The arm of a visitor-facing robot swings on a short shaft, and this part holds the shaft's bearings on a bracket.

- Bracket leg: aluminium, 5 mm thick and 60 mm wide, with a 30 mm bore and four M4 threads on a 44 mm circle.
- Bearings: two 6802 (15 x 24 x 5), already on the shaft, 25 mm over both. Their inner rings are 17.9 mm outside.
- The shaft comes in from the side away from the bracket. A flat 3 mm cap then closes that side, held by the same four screws. It must never preload the bearings.
- Housing and cap together reach at most 30 mm from the leg.
- Load: a visitor pulls the arm outward with 100 N, 181 mm below the shaft. That is 18 N m of tilting, or about 900 N on each bearing.
- Indoor use; 100 a year.

With 900 N on each bearing in opposite directions, alignment matters most. Both therefore sit in one straight 24 mm H7 bore, cut in a single chucking. It is 25.2 mm deep for 25 mm of bearings, which leaves 0.2 mm of end float under the cap.

At the bottom, a lip with a 21 mm hole holds the outer ring and clears the 17.9 mm inner ring. A pilot of 29.9 mm, 2.5 mm long, centres the housing in the leg's 30 mm bore.

The part is turned from aluminium, 55 mm across and 26 mm long, so it stays inside the 60 mm leg. With the cap it reaches 29 mm. Four 4.5 mm holes run right through, so one set of long screws clamps cap, housing and bracket.

The part in CadQuery (millimetres):

```python
"""Bearing housing."""

import math
import cadquery as cq

LEAD_IN = 0.5
CLEAR = {3: 3.4, 4: 4.5, 5: 5.5}  # clearance holes, ISO 273
PILOT_PLAY = 0.1  # the pilot is so much under the leg's bore
BEARING_D = 24
BEARING_SPAN, END_FLOAT = 25, 0.2  # over both bearings; the cap never preloads them
HOUSING_D, HOUSING_LENGTH, HOUSING_PILOT_D, HOUSING_PILOT, LIP_D, HOUSING_SCREW_R = 55, 26, 30, 2.5, 21, 22
HOUSING_SEAT = BEARING_SPAN + END_FLOAT


def polar(r, degrees):
    return r * math.cos(math.radians(degrees)), r * math.sin(math.radians(degrees))


def ring(r, count, first=0):
    """Evenly spaced places on a circle."""
    return [polar(r, first + 360 * k / count) for k in range(count)]


HOUSING_SCREWS = ring(HOUSING_SCREW_R, 4, 45)

housing = (
    cq.Workplane("XY")
    .circle(HOUSING_D / 2)
    .extrude(HOUSING_LENGTH)
    .faces("<Z")
    .workplane()
    .circle((HOUSING_PILOT_D - PILOT_PLAY) / 2)
    .extrude(HOUSING_PILOT)
    .faces("<Z")
    .edges()
    .chamfer(LEAD_IN)
    .faces(">Z")
    .workplane()
    .cboreHole(LIP_D, BEARING_D, HOUSING_SEAT)  # H7
    .faces(">Z")
    .edges()
    .chamfer(LEAD_IN)
    .faces(">Z")
    .workplane()
    .pushPoints(HOUSING_SCREWS)
    .hole(CLEAR[4])
)

result = housing
```
